An operator wears a harness with a jointed sensing arm on each side. This part joins one arm to the tube across the back and holds the arm's first pivot, which swings it fore and aft.

Distances x are outward from the middle of the back, at the nominal setting.

- Tube: 19.05 square, ending at x = 205, with 2.3 mm pilots in its rear face every 10 mm from 140 to 190. The part must shift 10 inward and 20 outward; another bracket ends at x = 123.
- Pivot axis: parallel to the tube, 51.4 ahead of its centreline, at the same height.
- Bearings 12 x 21 x 5, at x = 211–216 and 236–241.
- Sensor plate, 28 across, seats at x = 204. Two 2.2 mm screws hold it by its ears, 27.4 apart across the pivot axis, on a line 55 degrees from level.
- The arm's cup, 29.2 bore and 40 outside, reaches in to x = 235. Its 60 degree lug fills x = 225–235. Travel: 240 degrees.
- A key must reach the pivot's set screw at x = 223.
- Six leads, each 2.4 thick, run behind the tube in two rows of three, held by a cable tie 2.5 wide.
- Tilt on the pivot: 22 N m. One shape for both sides.

I work from the 22 N m. Bearings 25 mm apart turn it into 880 N each, and the leg between tube and pivot has to carry it too. A solid leg 20.5 x 26.4 mm sees 22,000 / 1,850 = 12 MPa in bending, comfortable for sintered PA12.

On the tube sits a sleeve with 3.5 mm walls and 0.2 mm of slip on each side. Its bore is 82.5 mm long and closed at the outer end, so 50 mm still grips the tube at the widest setting. Two screws 20 mm apart pick up the tube's holes.

The pivot boss is 28 mm across, to run inside the cup. Its bearing seats are reamed after printing and the bearings bonded in. A 60 degree sector on the boss meets the lug: 360 - 60 - 60 leaves the 240 degrees. A 3.2 mm hole in front admits the key. Sector, key hole and saddle lie at mid height, so the same part, turned over, serves the other side. The sensor plate turns over with it and takes the same two of the four screw holes; the other two stay empty. A saddle behind the sleeve takes the cable tie.

CAD program (FreeCAD, mm):

```python
"""Outrigger. A sleeve on the cross tube, with a leg forward to the pitch pivot."""

import math
import FreeCAD as App
import Part
from FreeCAD import Vector

RANGES = {"shoulder pitch": (-45, 135), "shoulder lift": (-10, 90), "arm twist": (-90, 90), "elbow": (0, 130)}  # of the slave, a robot that copies the worn arms (the master)
MASTER_RANGES = RANGES | {"shoulder pitch": (-60, 180), "shoulder lift": (-40, 180), "elbow": (0, 145)}  # the stops lie where a person's reach ends, or beyond
SLIP = 0.2
LEAD_IN = 0.4
BOND = 0.03
PILOT_SMALL = 1.7
CLEAR = 3.2
PILOT_DEEP = 9
SHEET = 1.9
BEARING_6801 = (12, 21, 5)
SHOULDERS_6801 = (14, 19)
TIE_TUNNEL = (3.5, 2)
BOSS_D, BOSS_MOUTH = 28, 22
SENSOR_PLATE_T, SENSOR_SCREW_R, SENSOR_SCREW_ANGLE, SENSOR_EAR_D = 2, 13.7, 55, 5.5
PIVOT_SEAT = 9
PIVOT_SPANS = {"shoulder pitch": 25, "shoulder lift": 25, "arm twist": 17, "elbow": 17}
CUP_D = {"shoulder pitch": 40, "shoulder lift": 36, "arm twist": 36, "elbow": 36}
LUG_H = {"shoulder pitch": 10, "arm twist": 8, "elbow": 8}  # the lift joint has no lug
CUP_OVER = 6
STOP_GAP = 0.5
KEY_SCREW_Z = 21
PITCH_PANEL_X = 202
PLATE_Y = 40
PLATE_BACK = PLATE_Y + SHEET
CROSS_TUBE = 19.05
CROSS_Y = PLATE_BACK + CROSS_TUBE / 2
SLEEVE_BORE, SLEEVE_WALL = CROSS_TUBE + 2 * SLIP, 3.5  # of this sleeve
SLEEVE_HALF = SLEEVE_BORE / 2 + SLEEVE_WALL
OUTRIGGER_START = 135
OUTRIGGER_SCREWS_X = (150, 170)
SENSOR_LEAD_D, LEADS_IN_ROW = 2.4, 3
SADDLE_L, SADDLE_W, SADDLE_DECK = 7.5, LEADS_IN_ROW * SENSOR_LEAD_D, 1.6
SADDLE_H = SADDLE_DECK + TIE_TUNNEL[1]
X, Y, Z = Vector(1, 0, 0), Vector(0, 1, 0), Vector(0, 0, 1)


def both(half):
    return -half, half


def about(middle, size):
    return middle - size / 2, middle + size / 2


def polar(r, angle):
    return r * math.cos(math.radians(angle)), r * math.sin(math.radians(angle))


def stop_angle(joint):
    """Lug and sector share what the travel leaves of the circle."""
    low, high = MASTER_RANGES[joint]
    return (360 - high + low) / 2


def pivot_seats(joint):
    return PIVOT_SEAT, PIVOT_SEAT + PIVOT_SPANS[joint]


def boss_end(joint):
    return pivot_seats(joint)[1] + BEARING_6801[2]


def cup_rim(joint):
    return boss_end(joint) - CUP_OVER


def lug_z(joint):
    return cup_rim(joint) - LUG_H[joint], cup_rim(joint)


def oblong(x, y):
    return [(x[0], y[0]), (x[1], y[0]), (x[1], y[1]), (x[0], y[1])]


def block(x, y, z):
    return Part.makeBox(x[1] - x[0], y[1] - y[0], z[1] - z[0], Vector(x[0], y[0], z[0]))


def point(axis, level, at):
    """A point at a level along x, y or z; at gives its other two coordinates."""
    i = "xyz".index(axis)
    return Vector(*at[:i], level, *at[i:])


def rod(d, axis, span, at=(0, 0), end_d=None):
    """A cylinder or cone along x, y or z; at gives its other two coordinates."""
    start = point(axis, span[0], at)
    along = {"x": X, "y": Y, "z": Z}[axis] * (span[1] - span[0])
    if end_d is None:
        return Part.makeCylinder(d / 2, along.Length, start, along)
    return Part.makeCone(d / 2, end_d / 2, along.Length, start, along)


def seat_bore(size, mouth, floor, fit=BOND):
    """A bearing seat along z with a lead-in at its mouth."""
    d = size + fit
    lead_in = (mouth, mouth + math.copysign(LEAD_IN, floor - mouth))
    return [rod(d, "z", (mouth, floor)), rod(d + 2 * LEAD_IN, "z", lead_in, end_d=d)]


def profile(axis, level, outline):
    return Part.makePolygon([point(axis, level, at) for at in outline + outline[:1]])


def prism(axis, span, outline):
    along = {"x": X, "y": Y, "z": Z}[axis] * (span[1] - span[0])
    return Part.Face(profile(axis, span[0], outline)).extrude(along)


def sector(radii, span, middle, angle):
    arc = Part.Face(profile("y", 0, oblong(radii, span))).revolve(Vector(0, 0, 0), Z, angle)
    return arc.rotated(Vector(0, 0, 0), Z, middle - angle / 2)


SENSOR_HOLES = [polar(SENSOR_SCREW_R, turn * SENSOR_SCREW_ANGLE + half) for turn in (1, -1) for half in (0, 180)]  # two mirrored pairs; this part uses the first on either side
SENSORS = {
    "shoulder pitch": App.Placement(Vector(PITCH_PANEL_X, 0, 0), App.Rotation(Vector(0, -1, 0), Vector(0, 0, -1), X, "ZXY")),
}
SADDLES = {  # on top of each saddle: x along the leads toward the hand, z away from the piece
    "outrigger": App.Placement(Vector(182, CROSS_Y + SLEEVE_HALF + SADDLE_H, 0), App.Rotation(X, Vector(0, 0, -1), Y, "ZXY")),
}


def pivot_boss(arm, joint):
    """The inner link's half of a master pivot: two bearing seats and the sector that ends the travel."""
    (near, far), end = pivot_seats(joint), boss_end(joint)
    place = SENSORS[joint].toMatrix()

    solids = [rod(BOSS_D, "z", (SENSOR_PLATE_T, end))]
    for at in SENSOR_HOLES:
        solids.append(rod(SENSOR_EAR_D, "z", (SENSOR_PLATE_T, SENSOR_PLATE_T + PILOT_DEEP + 1), at))
    solids.append(sector((BOSS_D / 2 - 1, CUP_D[joint] / 2), (lug_z(joint)[0] - 3, cup_rim(joint) - STOP_GAP), 180, stop_angle(joint)))

    cuts = [rod(BOSS_MOUTH, "z", (SENSOR_PLATE_T, near - 0.5))]
    cuts += seat_bore(BEARING_6801[1], near - 0.5, near + BEARING_6801[2])
    cuts += seat_bore(BEARING_6801[1], end, far)
    cuts.append(rod(SHOULDERS_6801[1], "z", (SENSOR_PLATE_T, end)))
    for at in SENSOR_HOLES:
        cuts.append(rod(PILOT_SMALL, "z", (SENSOR_PLATE_T, SENSOR_PLATE_T + PILOT_DEEP), at))
    cuts.append(key_way(joint))

    for solid in solids:
        arm = arm.fuse(solid.transformed(place)).removeSplitter()
    for tool in cuts:
        arm = arm.cut(tool.transformed(place))
    return arm.removeSplitter()


def key_way(joint):
    """With the joint at mid travel, a hexagon key reaches the pivot's set screw through this hole."""
    return rod(CLEAR, "x", (0, CUP_D[joint] / 2 + 1), (0, KEY_SCREW_Z))


def saddle(at, high=SADDLE_H):
    """The leads lie on its deck, and a cable tie passes under it: cut the tie, and a lead comes off with its plug."""
    body = block(both(SADDLE_L / 2), both(SADDLE_W / 2), (-high - 1, 0))
    tunnel = block(both(TIE_TUNNEL[0] / 2), both(SADDLE_W / 2), (-SADDLE_H, -SADDLE_DECK))
    return body.cut(tunnel).transformed(at.toMatrix())


def square_bore(span, size, at):
    """Takes a square tube along x, from a mouth with a lead-in."""
    outline = oblong(about(at[0], size), about(at[1], size))
    mouth = oblong(about(at[0], size + 2 * LEAD_IN), about(at[1], size + 2 * LEAD_IN))
    lead_in = Part.makeLoft([profile("x", span[0], mouth), profile("x", span[0] + LEAD_IN, outline)], True, True)
    return [prism("x", span, outline), lead_in]


near, far = PITCH_PANEL_X + SENSOR_PLATE_T, PITCH_PANEL_X + lug_z("shoulder pitch")[0] - STOP_GAP
start, (front, rear) = OUTRIGGER_START, about(CROSS_Y, 2 * SLEEVE_HALF)

arm = prism("z", both(SLEEVE_HALF), [(start, front), (near - 3, front), (near, front - 3), (near, 0), (far, 0), (far, rear - 5), (far - 5, rear), (start, rear)])
for tool in square_bore((start, far - 7), SLEEVE_BORE, (CROSS_Y, 0)):
    arm = arm.cut(tool)
for x in OUTRIGGER_SCREWS_X:
    arm = arm.cut(rod(CLEAR, "y", (CROSS_Y, rear), (x, 0)))
arm = arm.fuse(saddle(SADDLES["outrigger"])).removeSplitter()
arm = pivot_boss(arm, "shoulder pitch")

result = arm
Part.show(result)
```
